- Clamps a block plane's blade and fills the user's palm.
- Datum: the cutting edge on the bed; s up the slope, heights square to the bed.
- Blade: 2 mm thick, 41.3 mm wide, to be pressed near its edge. The body's cheeks are 43.4 mm apart.
- Fixed screw at s = 39.5: 6 mm shank, head 10.5 mm across, its underside 8 mm up. The cap must come off it without tools.
- Cam on a 4 mm rivet at s = 69. Its hub is 20 mm long, lies 4 to 5.5 mm up, and carries two domes 1.3 mm high at 6.5 mm radius. Its 6 mm wide handle rises 11 to 13 mm from the rivet and swings 40° each way.
- That swing must lift the cap at least 0.8 mm and hold by itself.
- Lift 300 N, 550 N when forced; palm push 150 N.
- Stay under 60 mm above the sole. No masking for paint.
- 20,000 a year.

A hood for the palm, a bridge for the cam and a stiff plate in one piece call for a casting. Grey iron is cheap and stiff. The hood is cored from its open underside with a 3.6 mm wall, and the cap is enamelled raw and machined afterwards.

The nose lip bears at 8 to 11 mm, 30 mm in front of the screw, and the cam lifts 29.5 mm behind it, so both ends press about equally. The bending peaks at the screw. There the 4 mm plate gets a belly 0.85 mm deeper and side walls. I estimate 80 MPa at 300 N, still to be tested.

A keyhole, 11.5 mm opening into a 7 mm slot, lets the cap slide off. The head sits on a milled land 0.5 mm above the plate. Two helical tracks under the bridge rise 4.2 mm a turn: 0.93 mm over the swing, at 5.9°, which holds itself. The ends of a curved window stop the handle.

The part in FreeCAD (millimetres):

```python
"""Lever cap."""

import math

import FreeCAD as App
import Part
from FreeCAD import Vector

IRON_T = 2
LEVER_T = 1.5
CAP_W, CAP_UNDER, CAP_TOP, NOSE, NOSE_L = 41.4, 3.5, 7.5, 8, 3
HOOD_S, HOOD_END, HOOD_TOP, HOOD_R, FLANK = 74, 103.5, 32.5, 19.5, 5.5
HOOD_WALL = 3.6
CAP_RIM = [(NOSE - 1, 5), (14, 7.5, 8), (55, 10, 70), (76.5, 19, 22), (85.5, 36)]
SCOOP_W, SCOOP_R, SCOOP_DRAFT = 31.6, 2, 2
SCREW_S = 39.5
KEY_S, KEY_D, KEY_W = 31, 11.5, 7
LAND_D, LAND_Z, LEAD_IN = 13, 8, 0.4  # the milled seat under the screw's head
BELLY_FROM, BELLY_TO, BELLY_W, BELLY_Z = 23, 51, 38, 2.65
GATE_S, GATE_L, GATE_H = 40, 16, 5
CAM_S, BRIDGE_W, BRIDGE_R, BRIDGE_TOP, WINDOW_R = 69, 8, 9.3, 11.5, 15.5
CHEQUER_FROM, CHEQUER_PITCH, CHEQUER_H = 16.2, 1.8, 0.25
CAM_POSE, CAM_STOP, CAM_NECK = 36, 40, 6
DOME_AT = 6.5
DOME_H = 1.3
CAM_LEAD, TRACK_R, TRACK_RUN, HUB_ROOM_D, HUB_ROOM_Z = 4.2, 3, (-56, 45), 21, 6.6
RIVET_D = 4
RIVET_PLAY = 0.2
FOOT_H = 2
CAM_Z = IRON_T + FOOT_H

O, X, Y, Z = Vector(0, 0, 0), Vector(1, 0, 0), Vector(0, 1, 0), Vector(0, 0, 1)


def tand(angle):
    return math.tan(math.radians(angle))


def polar(radius, angle):
    return Vector(radius * math.cos(math.radians(angle)), radius * math.sin(math.radians(angle)), 0)


def wire(*runs):
    """A wire of lines through two points and arcs through three."""
    return Part.Wire([(Part.Arc if len(run) == 3 else Part.LineSegment)(*run).toShape() for run in runs])


def outline(corners, right, up=Z):
    """A wire from corners, rounded where they name a radius."""
    points = [right * c[0] + up * c[1] for c in corners]
    rounds = []
    for i, (point, corner) in enumerate(zip(points, corners)):
        if len(corner) < 3:
            rounds.append((point,))
            continue
        r = corner[2]
        back = (points[i - 1] - point).normalize()
        ahead = (points[(i + 1) % len(points)] - point).normalize()
        half = back.getAngle(ahead) / 2
        reach = r / math.tan(half)
        middle = (back + ahead).normalize() * (r / math.sin(half) - r)
        rounds.append((point + back * reach, point + middle, point + ahead * reach))
    runs = []
    for i, run in enumerate(rounds):
        runs.append((rounds[i - 1][-1], run[0]))
        if len(run) == 3:
            runs.append(run)
    return wire(*runs)


def mirrored(half):
    return half + [(-c[0], *c[1:]) for c in reversed(half)]


def rectangle(length, width, *radius):
    return outline(mirrored([(length / 2, -width / 2, *radius), (length / 2, width / 2, *radius)]), X, Y)


def drafted(plan, s, height, taper):
    """A solid from the level of the cap's underside, up or down, whose plan narrows by the taper."""
    start = plan(0).translated(Vector(s, 0, CAP_UNDER))
    end = plan(-abs(height) * tand(taper)).translated(Vector(s, 0, CAP_UNDER + height))
    return Part.makeLoft([start, end], True, True)


def hood(inset, start):
    """A round-topped tunnel from start to the oval dome that closes it."""
    half, top = CAP_W / 2 - inset, HOOD_TOP - inset
    shoulder = (half - (top - CAP_UNDER) * tand(FLANK), top, HOOD_R - inset)
    foot = (half + tand(FLANK), CAP_UNDER - 1)
    side = Part.Face(outline([(0, CAP_UNDER - 1), foot, shoulder, (0, top)], Y))
    dome = side.revolve(O, Vector(0, 0, -1), 180)
    stretch = App.Matrix((HOOD_END - inset - HOOD_S) / half, 0, 0, 0, 0, 1, 0, 0, 0, 0, 1, 0, 0, 0, 0, 1)
    tunnel = Part.Face(outline(mirrored([foot, shoulder]), Y)).extrude(Vector(start - HOOD_S, 0, 0))
    # flat underside
    below = Part.makeBox(HOOD_END + 1, 2 * CAP_W, CAP_UNDER, Vector(0, -CAP_W, 0))
    return dome.transformGeometry(stretch).fuse(tunnel).translated(Vector(HOOD_S, 0, 0)).cut(below)


def bridge_plan(grow):
    """A bar with a round boss, the corners between them rounded."""
    span = CAP_W / 2 - HOOD_WALL + 1 + grow
    boss, side, r = BRIDGE_R + grow, BRIDGE_W / 2 + grow, 3 - grow
    x = BRIDGE_W / 2 + 3
    centre = Vector(x, math.sqrt((BRIDGE_R + 3) ** 2 - x**2), 0)
    outward = Vector(centre).normalize()
    a = outward * boss
    m = centre - (outward + X).normalize() * r
    b = Vector(side, centre.y, 0)
    runs = []
    for s in (1, -1):
        runs += [
            (Vector(s * a.x, -s * a.y, 0), Vector(s * boss, 0, 0), Vector(s * a.x, s * a.y, 0)),
            (a * s, m * s, b * s),
            (b * s, Vector(s * side, s * span, 0)),
            (Vector(s * side, s * span, 0), Vector(-s * side, s * span, 0)),
            (Vector(-s * side, s * span, 0), Vector(-s * b.x, s * b.y, 0)),
            (Vector(-s * b.x, s * b.y, 0), Vector(-s * m.x, s * m.y, 0), Vector(-s * a.x, s * a.y, 0)),
        ]
    return wire(*runs)


def bridge():
    """The bar that carries the cam, with a round boss, sweeping up into the side walls."""
    span = CAP_W / 2 - HOOD_WALL + 1
    sweep_up = Part.Face(
        outline(mirrored([(span + 0.5, BRIDGE_TOP, 8), (span + 0.5, HOOD_TOP)]), Y)
    ).extrude(Vector(HOOD_END, 0, 0))
    bar = drafted(bridge_plan, CAM_S, BRIDGE_TOP + 2, 2).cut(sweep_up)
    rim = [
        e for e in bar.Edges
        if abs(e.CenterOfMass.z - BRIDGE_TOP) < 1e-4 and abs(e.CenterOfMass.y) < 5
    ]
    return bar.makeFillet(2, rim)


def window(grow):
    """The opening for the cam's handle, whose neck stops against its ends."""
    stop = 90 - CAM_STOP
    turn = stop + math.degrees(math.acos((CAM_NECK / 2 - 2) / (WINDOW_R - 2)))
    centre = polar(WINDOW_R - 2, turn)
    outer = polar(WINDOW_R + grow, turn)
    middle = centre + polar(2 + grow, (turn + stop) / 2)
    inner = centre + polar(2 + grow, stop)
    tip = Vector((CAM_NECK / 2 + grow) / math.cos(math.radians(stop)), 0, 0)
    outer_2, middle_2, inner_2 = [Vector(p.x, -p.y, 0) for p in (outer, middle, inner)]
    return wire(
        (outer, Vector(-WINDOW_R - grow, 0, 0), outer_2),
        (outer_2, middle_2, inner_2),
        (inner_2, tip),
        (tip, inner),
        (inner, middle, outer),
    )


def key_circle(grow):
    """The round end of the keyhole, where the screw's head passes."""
    return Part.Wire([Part.makeCircle(KEY_D / 2 + grow)])


def key_slot(grow):
    """The slot of the keyhole, from the middle of its round end to the screw."""
    run, r = SCREW_S - KEY_S, KEY_W / 2 + grow
    return wire(
        (Vector(0, -r, 0), Vector(run, -r, 0)),
        (Vector(run, -r, 0), Vector(run + r, 0, 0), Vector(run, r, 0)),
        (Vector(run, r, 0), Vector(0, r, 0)),
        (Vector(0, r, 0), Vector(0, -r, 0)),
    )


def cap_solid():
    """The cap, its hood hollowed by the core."""
    # scoop between the side walls
    scoop = Part.Face(
        outline(
            mirrored([
                (SCOOP_W / 2, CAP_TOP, SCOOP_R),
                (SCOOP_W / 2 + HOOD_TOP * tand(SCOOP_DRAFT), CAP_TOP + HOOD_TOP),
            ]),
            Y,
        )
    ).extrude(Vector(CAM_S, 0, 0))
    # belly that carries the screw's pull to the side walls
    belly = drafted(
        lambda grow: rectangle(BELLY_TO - BELLY_FROM + 2 * grow, BELLY_W + 2 * grow, 6 + grow),
        (BELLY_FROM + BELLY_TO) / 2,
        BELLY_Z - CAP_UNDER,
        45,
    )
    # land that keeps the screw's head above the chequer
    land_h = LAND_Z - CAP_TOP
    land = Part.makeCone(LAND_D / 2, LAND_D / 2 - land_h * tand(10), land_h, Vector(SCREW_S, 0, CAP_TOP))
    cap = hood(0, NOSE).cut(scoop).fuse(belly).fuse(land)

    for depth in (CAP_TOP, -CAP_UNDER):
        for opening, s in ((window, CAM_S), (key_circle, KEY_S), (key_slot, KEY_S)):
            cap = cap.cut(drafted(opening, s, depth, -2))

    above_rim = Part.Face(outline([*CAP_RIM, (CAP_RIM[0][0], CAP_RIM[-1][1])], X))
    above_rim = above_rim.extrude(Vector(0, 2 * CAP_W, 0)).translated(Vector(0, -CAP_W, 0))
    # nose lip
    lip = drafted(
        lambda grow: rectangle(NOSE_L + 2 * grow, CAP_W + 2 * grow),
        NOSE + NOSE_L / 2,
        IRON_T - CAP_UNDER,
        5,
    )
    return cap.cut(cap_room()).fuse(bridge()).cut(above_rim).fuse(lip)


def cap_room():
    """Inside of the hood."""
    return hood(HOOD_WALL, CAM_S)


def track_z(angle):
    """The floor of a track, so many degrees from where its dome lies at mid-swing."""
    return CAM_Z + LEVER_T + DOME_H + (CAM_POSE + angle) * CAM_LEAD / 360


def track():
    """A round-bottomed helical groove about the rivet. It runs out at the locked end."""
    first, last = TRACK_RUN
    helix = Part.makeHelix(CAM_LEAD, track_z(last) - track_z(first), DOME_AT)
    helix.rotate(O, Z, 90 + first)
    helix.translate(Vector(0, 0, track_z(first) - TRACK_R))
    path = helix.Edges[0]
    start, end = path.FirstParameter, path.LastParameter
    run_out = Part.makeSphere(TRACK_R + 0.02, path.valueAt(end))
    profile = Part.makeCircle(TRACK_R, path.valueAt(start), path.tangentAt(start))
    return Part.Wire([path]).makePipeShell([Part.Wire([profile])], True, True).fuse(run_out)


def chequer():
    """Small diamonds on the cap's slope, clear of the window and of the lane where the screw's head passes."""
    half, step = CHEQUER_PITCH / 2 - 0.1, CHEQUER_PITCH / 2
    across = int((SCOOP_W / 2 - SCOOP_R - half) / step)
    spots = [
        (CHEQUER_FROM + i * step, j * step)
        for i in range(int((CAM_S - BRIDGE_W - CHEQUER_FROM) / step))
        for j in range(-across, across + 1)
        if (i + j) % 2 == 0
    ]
    bare = [(KEY_S, KEY_D / 2), ((KEY_S + SCREW_S) / 2, LAND_D / 2), (SCREW_S, LAND_D / 2), (CAM_S, WINDOW_R)]
    side = half / math.sqrt(2)
    diamond = Part.makeWedge(-side, 0, -side, 0, 0, side, CHEQUER_H, side, 0, 0)
    diamond = diamond.rotated(O, X, 90).rotated(O, Z, 45)
    return [
        diamond.translated(Vector(x, y, CAP_TOP))
        for x, y in spots
        if all(math.hypot(x - s, y) > r + step + 0.1 for s, r in bare)
    ]


solid, groove, diamonds = cap_solid(), track(), chequer()

# flat where the gate is cut off
gate = Part.makeBox(GATE_L, 1, GATE_H, Vector(GATE_S - GATE_L / 2, -CAP_W / 2, CAP_UNDER))
cap = solid.fuse(gate)

# room for the cam's hub, rivet hole and tracks
cam_axis = Vector(CAM_S, 0, 0)
cap = cap.cut(Part.makeCylinder(HUB_ROOM_D / 2, HUB_ROOM_Z, cam_axis))
cap = cap.cut(Part.makeCylinder((RIVET_D + RIVET_PLAY) / 2, BRIDGE_TOP + 1, cam_axis))
for angle in (0, 180):
    cap = cap.cut(groove.rotated(O, Z, angle).translated(cam_axis))

# lead-in for the screw's head
lead_in = Part.makeCone(
    KEY_D / 2 - 1, KEY_D / 2 + LEAD_IN, LEAD_IN + 1, Vector(KEY_S, 0, LAND_Z - LEAD_IN - 1)
)
cap = cap.cut(lead_in).removeSplitter().multiFuse(diamonds)

result = cap
Part.show(result)
```
